- Job: inboard side of a welded track beam, from the rear idler to the sliding nose. x forward from the rear axle, z up from the floor.
- M16 axle bolts: x 0, z 215; five from x 307, 258 apart, z 162. They only clamp; saddles welded inside the beam bear the wheels.
- Above: deck underside at z 317, a 42° ramp from x 560, then z 414 to x 793. From there to x 1425 a folded top plate comes down to z 375, flush with this wall.
- Cross plates plug in: 25 mm thick at x 752.5, z 358–394; 8 mm at x 195.2 and 688.8, z 248–306; 6 mm at x 952 and 1210, z 195–225.
- An M12 bolt passes at x 752.5, z 329.
- Butting on inboard: cross tubes at x 186–286 and 598–698, z 237–317; a mount arm at x 1275–1435, z 132–212, with up to 20 kN.
- The nose's key, 64 mm high at z 320, sweeps x 1200–1472.
- Wet, stony ground; 240 a year.

Everything that crosses the beam has to land in the right place here, so the wall serves as its own welding gauge. It is a flat 8 mm S355 plate, and the laser cuts the outline, slots and holes in one set-up. The five slots have 0.2 mm of play a side, enough for the plates to plug in and still stand true.

The upper edge follows the deck's underside and steps down to z 375, where the top plate's lip meets it edge to edge. In front an open slot, 66 mm high, gives the key 1 mm above and below.

Four rollers get a tapered ear down to z 131. At the fifth the mount arm lands, so the ear there widens to x 1260–1447. That leaves 15 mm behind the arm and 12 mm ahead of it for the upright welds. Axle holes are 17.5 mm, because the bolts only clamp, and the M12 bolt gets 13.5 mm.

The model, in CadQuery:

```python
"""Inner wall, drawn flat in XY: x runs forward from the rear axle, and y is the height above the floor."""

import math
import cadquery as cq

REAR_AXLE = (0, 215)
ROLLER_FIRST, ROLLER_STEP, ROLLER_COUNT, ROLLER_Z = 307, 258, 5, 162
ROLLER_AXLES = [(ROLLER_FIRST + k * ROLLER_STEP, ROLLER_Z) for k in range(ROLLER_COUNT)]
BEAM_AXLES = [REAR_AXLE, *ROLLER_AXLES]
TENSION_Z = 329
TENSION_BACK = 65
WALL = 8
BEND_R = 12
SKIRT_Z, DECK_Z, TOP_Z = 170, 325, 422
DECK_X, RAMP_X, RAMP_ANGLE, FOLD_X, FOLD_END, BEAM_END = -4, 557, 42, 793, 1425, 1485
RAMP_END = RAMP_X + (TOP_Z - DECK_Z) / math.tan(math.radians(RAMP_ANGLE))
FOLD_Z, LIP_Z, RELIEF = TOP_Z - WALL - BEND_R, 375, 6
TAIL = [(-48, 308, 35), (-50, 228, 40), (2, SKIRT_Z, 35)]  # the rounded rear end of the walls
CHIN = [(BEAM_END, 222, 20), (1462, 182, 20), (1425, SKIRT_Z)]
EAR_Z, EAR_TOP, EAR_BOTTOM = 131, 120, 64  # an ear under each roller bolt
AXLE_HOLE = 17.5
TAB_PLAY = 0.2  # a side; the plates of the frame plug together by tabs and slots
TIE_T = 6
TIE_TAB = (195, 225)
TIE_GAPS = (2, 3)
TIE_X = [ROLLER_FIRST + (gap + 0.5) * ROLLER_STEP for gap in TIE_GAPS]
DIAPHRAGM_TAB = (248, 306)
BULKHEAD_X = 765
BULKHEAD_T = 25
BULKHEAD_TAB = (358, 394)
TUBE_W = 100
TUBE_WALL = 5
CROSS_X = (236, 648)
DIAPHRAGM_X = [x + way * (TUBE_W / 2 - TUBE_WALL - TAB_PLAY - WALL / 2) for x, way in zip(CROSS_X, (-1, 1))]
ARM_X = 1355
ARM_W = 160
KEY_PLAY = 1
KEY_X = (1265, 1452)
KEY_Z = 320
KEY_H = 64
SLOT_END, SLOT_R, SLOT_TOP = KEY_X[0] - TENSION_BACK - 10, 16, KEY_Z + KEY_H / 2 + KEY_PLAY
M12_CLEAR = 13.5


def plate(corners, thickness):
    """A flat plate about its middle plane, through corners (u, v) or (u, v, radius)."""
    part = (
        cq.Workplane("XY")
        .workplane(offset=-thickness / 2)
        .polyline([c[:2] for c in corners])
        .close()
        .extrude(thickness)
    )
    for u, v, radius in (c for c in corners if len(c) > 2):
        part = part.edges(cq.selectors.NearestToPointSelector((u, v, 0))).fillet(radius)
    return part


def slot(u, v):
    """The slot for a tab that reaches from u[0] to u[1] and from v[0] to v[1]."""
    return (
        cq.Workplane("XY")
        .box(u[1] - u[0] + 2 * TAB_PLAY, v[1] - v[0] + 2 * TAB_PLAY, 2 * WALL)
        .translate((sum(u) / 2, sum(v) / 2, 0))
    )


def about(middle, width):
    return middle - width / 2, middle + width / 2


def deck_line(under):
    """Foot and head of the ramp on the deck's upper face, or on a face that lies so far under it."""
    shift = under * math.tan(math.radians(RAMP_ANGLE / 2))
    return [(RAMP_X + shift, DECK_Z - under, BEND_R + under), (RAMP_END + shift, TOP_Z - under, BEND_R + WALL - under)]


def ears(axles):
    """The lower edge of a wall, from front to rear."""
    return [c for x, _ in reversed(axles) for c in ((x + EAR_TOP / 2, SKIRT_Z, 6), (x + EAR_BOTTOM / 2, EAR_Z, 10), (x - EAR_BOTTOM / 2, EAR_Z, 10), (x - EAR_TOP / 2, SKIRT_Z, 6))]


def key_slot():
    """The front end of a wall, downward: the open slot in which the nose's key slides."""
    bottom = 2 * KEY_Z - SLOT_TOP
    return [(BEAM_END, FOLD_Z - RELIEF, 8), (BEAM_END, SLOT_TOP, 6), (SLOT_END, SLOT_TOP, SLOT_R), (SLOT_END, bottom, SLOT_R), (BEAM_END, bottom, 6)]


TENON_BOLT = (BULKHEAD_X - BULKHEAD_T / 2, TENSION_Z)

top, arm = TOP_Z - WALL, ARM_X - ARM_W / 2
lip = [(FOLD_X, top), (FOLD_X, LIP_Z), (FOLD_END, LIP_Z), (FOLD_END, FOLD_Z - RELIEF)]
arm_ear = [CHIN[0], (arm + ARM_W + 12, EAR_Z, 12), (arm - 15, EAR_Z, 12), (arm - 60, SKIRT_Z, 40)]  # carries the mount arm
tabs = [(about(BULKHEAD_X - BULKHEAD_T / 2, BULKHEAD_T), BULKHEAD_TAB), *[(about(x, WALL), DIAPHRAGM_TAB) for x in DIAPHRAGM_X], *[(about(x, TIE_T), TIE_TAB) for x in TIE_X]]

wall = plate([(DECK_X, DECK_Z - WALL), *deck_line(WALL), *lip, *key_slot(), *arm_ear, *ears(ROLLER_AXLES[:-1]), *reversed(TAIL)], WALL)
for tab in tabs:
    wall = wall.cut(slot(*tab))

axle_holes = cq.Workplane("XY").pushPoints(BEAM_AXLES).circle(AXLE_HOLE / 2).extrude(WALL, both=True)
bolt_hole = cq.Workplane("XY").pushPoints([TENON_BOLT]).circle(M12_CLEAR / 2).extrude(WALL, both=True)

result = wall.cut(axle_holes).cut(bolt_hole)
```
